- Three fuel tubes pass through the lid of a generator set's diesel tank. This part holds each one at its depth and closes the hole round it.
- Tube: steel, 12 mm outside, 1.5 mm wall. Hole in the lid: 13.5 mm. Lid: 4 mm steel.
- Heights from the lid's top: every tube stands 40 mm up. Two reach 370 mm down, where they must stop 21 mm above the tank's floor; the third reaches 20 mm down.
- A hose nut on the tube comes down to 22 mm above the lid. The nearest two tubes are 70 mm apart.
- The joint must be tight against diesel and its vapour. The tank is not under pressure.
- Load: a hand's tug on the hose, taken as 100 N sideways at the tube's top.
- 900 a year, for 300 sets.

The 13.5 mm hole leaves 0.75 mm round a 12 mm tube, and nothing in it sets the tube's height. A flat ring solves both. It is welded to the tube on the bench, where the depth is easily measured, and then laid on the lid and welded round its rim.

The ring is laser cut from 4 mm S235, as thick as the lid it is welded to. A bore of 12.04 mm, close on the tube, would stand it nearly square: 0.04 mm of play over 4 mm would let the far end stray by 370 x 0.04 / 4 = 3.7 mm. But a laser holds such a bore to about 0.1 mm either way and drawn tube varies by 0.08 mm, so many rings would not pass over their tubes. The bore is therefore 12.3 mm, which clears the thickest tube by at least 12.2 - 12.08 = 0.12 mm. The play can then reach 12.4 - 11.92 = 0.48 mm, and the far end could stray by 370 x 0.48 / 4 = 44 mm, so a jig on the bench holds the tube square to the ring while it is welded.

The outside diameter of 36 mm laps the lid by 11 mm all round the hole, which keeps the outer weld away from the hole's edge. A 100 N tug at 40 mm puts only 100 x 40 / 36 = 111 N on the rim. Above the ring 18 mm stay free below the hose nut.

The part in build123d (millimetres):

```python
"""Tube collar. Welded to its tube on the bench, it sets how deep the tube reaches into the tank"""

from build123d import *

PLATE = 4
FUEL_TUBE_D = 12
TUBE_COLLAR_D = 36
TUBE_COLLAR_PLAY = 0.3  # lets a laser-cut bore pass over the thickest tube; a jig holds the tube square for welding
X, Y, Z = Vector(1, 0, 0), Vector(0, 1, 0), Vector(0, 0, 1)
AXES = {"X": (Plane.YZ, X), "Y": (Plane.XZ, Y), "Z": (Plane.XY, Z)}


def disc(d, u=0, v=0):
    return Face(Wire.make_circle(d / 2, Plane((u, v, 0))))


def pierced(sketch, *openings):
    return Face(sketch.outer_wire(), [o.outer_wire() for o in openings])


def ring(outside, bore, u=0, v=0):
    return pierced(disc(outside, u, v), disc(bore, u, v))


def pad(axis, start, end, *sketches, mode=Mode.ADD):
    """Extrudes sketches along an axis, from start to end."""
    plane, way = AXES[axis]
    seat = Location(way * min(start, end)) * plane.location
    extrude([seat * s for s in sketches], amount=abs(end - start), dir=way, mode=mode)


with BuildPart() as part:
    pad("Z", 0, PLATE, ring(TUBE_COLLAR_D, FUEL_TUBE_D + TUBE_COLLAR_PLAY))

result = part.part
```
